- Leads a blower's exhaust past a wall and turns it toward a foam silencer.
- Datum: end of the blower's outlet, on its axis; distances downstream and to the right, seen along the flow, in mm.
- Outlet: 21 wide, 14 high outside, corners of 2, bore 18 x 11. At least 6 of its length is free to hold the duct.
- To the right a wall stands 12.5 from the axis, up to 7.6 downstream.
- A screw post about 10 across stands at 18.5 right, 11.5 downstream.
- The silencer is 34 wide. The middle of its face lies 22 right and 18 downstream, turned 37 degrees to the right of the flow.
- The outer skin lies about 42 downstream.
- Filtered air, up to 45 W of heat; no load but the blower's vibration.
- 60,000 a year.

The wall leaves 12.5 mm beside the axis, so the duct must stay slim at first and may only open after 7.6 mm. Its outside is 24.2 mm wide, 12.1 from the axis, which just passes.

It slides 6 mm over the outlet with 0.2 mm of play a side and is glued there. So it hangs on the blower and touches nothing that could rattle.

The far end, at 31 mm, is closed by a 1.5 mm wall. The right side is cut off at a slant from 10 to 29 mm downstream, so the air leaves sideways, past the post, toward the silencer. The mouth measures about 20 x 14 mm, or 280 mm², against 198 mm² in the outlet. The air slows as it turns.

ABS is enough for warm, clean air. The duct is injection moulded with 1.4 mm walls, cored from the blower's end. The mould's halves shut on the slant, so the side opening needs no slide.

The model, in CadQuery:

```python
"""Exhaust duct. The datum, at the end of the blower's outlet, lies at (-75.5, -112, 61); downstream is -y, right is -x, and z is up."""

import cadquery as cq

DRAFT = 0.6
SNOUT, SNOUT_END = (-86, -65, 54, 68), -112

x0, x1, z0, z1 = SNOUT
start, end = SNOUT_END + 6, -143


def snout(grow, length):
    section = cq.Sketch().rect(x1 - x0 + 2 * grow, z1 - z0 + 2 * grow).vertices().fillet(2 + grow)
    return (
        cq.Workplane("XZ", origin=((x0 + x1) / 2, start, (z0 + z1) / 2))
        .placeSketch(section)
        .extrude(length, taper=DRAFT)
    )


# The duct is cut off at a slant, toward the silencer.
exhaust_mouth = (
    cq.Workplane("XY", origin=(0, 0, z0 - 3))
    .polyline([(x0 - 3, -122), (x0 + 0.5, -122), (x0 + 8, -141), (x0 + 8.2, -144), (x0 - 3, -144)])
    .close()
    .extrude(z1 - z0 + 6)
)

duct = snout(1.6, start - end).cut(snout(0.2, start - end - 1.5)).cut(exhaust_mouth)

result = duct
```
